- Job: one of two wheels that carry one side of a travelling greenhouse boom on a square steel tube. The other side steers; this side must not.
- Track: galvanised tube 40 mm wide. It may lie 2 mm off its place either way, and the boom itself wanders 0.5 mm.
- Axle: 15 mm, 40 mm above the tube's top. Measured from the tube's middle plane, its shoulder is 13 mm toward the trolley plate and its retaining ring 24 mm away from it.
- Two 6202 bearings (15 × 35 × 11), one against the shoulder and one against the ring.
- Room: trolley plate 32 mm from the middle plane; bolt heads on the tube's side begin 12.5 mm below its top.
- Load 250 N, at up to 16 m/min, wet, 0 to 40 °C, no greasing.
- 40 a year.

The wheel must carry load without guiding. The tread is 45 mm wide on the 40 mm tube. That leaves 2.5 mm each side, which is the 2 mm of track error plus the boom's 0.5.

Acetal runs on wet zinc without grease. At 40 a year it is turned from a slug, since a mould would not pay. The tread is 80 mm across, to suit the axle's height. Flanges of 96 mm reach 8 mm down the tube and pass 4.5 mm over the bolt heads. At 54 mm overall, the wheel clears the plate by 5 mm.

Each bearing goes in from its own side, to its own floor. The seats are 0.1 mm under the bearing's size. Warm acetal loosens, so a barb standing 0.3 mm proud holds each outer ring in. Tread and one seat are cut in one chucking, so they run true; the other seat is bored in soft jaws. A 30 mm bore between the seats clears the axle and inner rings.

CAD program (FreeCAD, mm):

```python
"""Floating wheel. z runs along the axle from the tube's middle plane; the trolley plate lies toward -z."""

import math
import FreeCAD as App
import Part
from FreeCAD import Vector

SIDES = (-1, 1)
RING_PRESS = 0.1
BARB, BARB_L = 0.3, 1  # keeps a bearing in acetal that has grown with the heat
B6202 = (15, 35, 11)
TRACK = 40
TROLLEY_D = 80
TROLLEY_FLANGE = 96
TROLLEY_W = 54
FLOATING_TREAD = TRACK + 5
BEARING_SEAT = 13


def disc(d, z0, z1):
    return Part.makeCylinder(d / 2, abs(z1 - z0), Vector(0, 0, min(z0, z1)))


def ease(part, size, *rings):
    """Chamfers the round edges named by diameter and height."""
    circles = [e for e in part.Edges if isinstance(e.Curve, Part.Circle)]
    edges = [e for e in circles if any(abs(2 * e.Curve.Radius - d) < 1e-3 and abs(e.Curve.Center.z - z) < 1e-3 for d, z in rings)]
    return part.makeChamfer(size, edges)


def barbed_seat(bearing, floor, mouth):
    """A bearing's seat in acetal; the bearing is pressed in from the mouth, over a barb."""
    way, r = math.copysign(1, mouth - floor), (bearing[1] - RING_PRESS) / 2
    rim = floor + way * bearing[2]
    wall = [(r, floor), (r, rim), (r - BARB, rim + way * 0.6 * BARB_L), (r + RING_PRESS, rim + way * BARB_L), (r + RING_PRESS, mouth)]
    points = [Vector(x, 0, z) for x, z in [(0, floor), *wall, (0, mouth), (0, floor)]]
    section = Part.Face(Part.makePolygon(points))
    return section.revolve(Vector(0, 0, 0), Vector(0, 0, 1), 360)


tread = FLOATING_TREAD

wheel = disc(TROLLEY_D, -TROLLEY_W / 2, TROLLEY_W / 2)
for s in SIDES:
    wheel = wheel.fuse(disc(TROLLEY_FLANGE, s * tread / 2, s * TROLLEY_W / 2))
wheel = wheel.removeSplitter()
wheel = wheel.cut(barbed_seat(B6202, BEARING_SEAT, TROLLEY_W / 2))
wheel = wheel.cut(barbed_seat(B6202, B6202[2] - BEARING_SEAT, -TROLLEY_W / 2))
wheel = wheel.cut(disc(B6202[1] - 5, -TROLLEY_W / 2, TROLLEY_W / 2))
wheel = ease(wheel, 1, *((d, s * TROLLEY_W / 2) for d in (TROLLEY_FLANGE, B6202[1] + RING_PRESS) for s in SIDES))

result = wheel
Part.show(result)
```
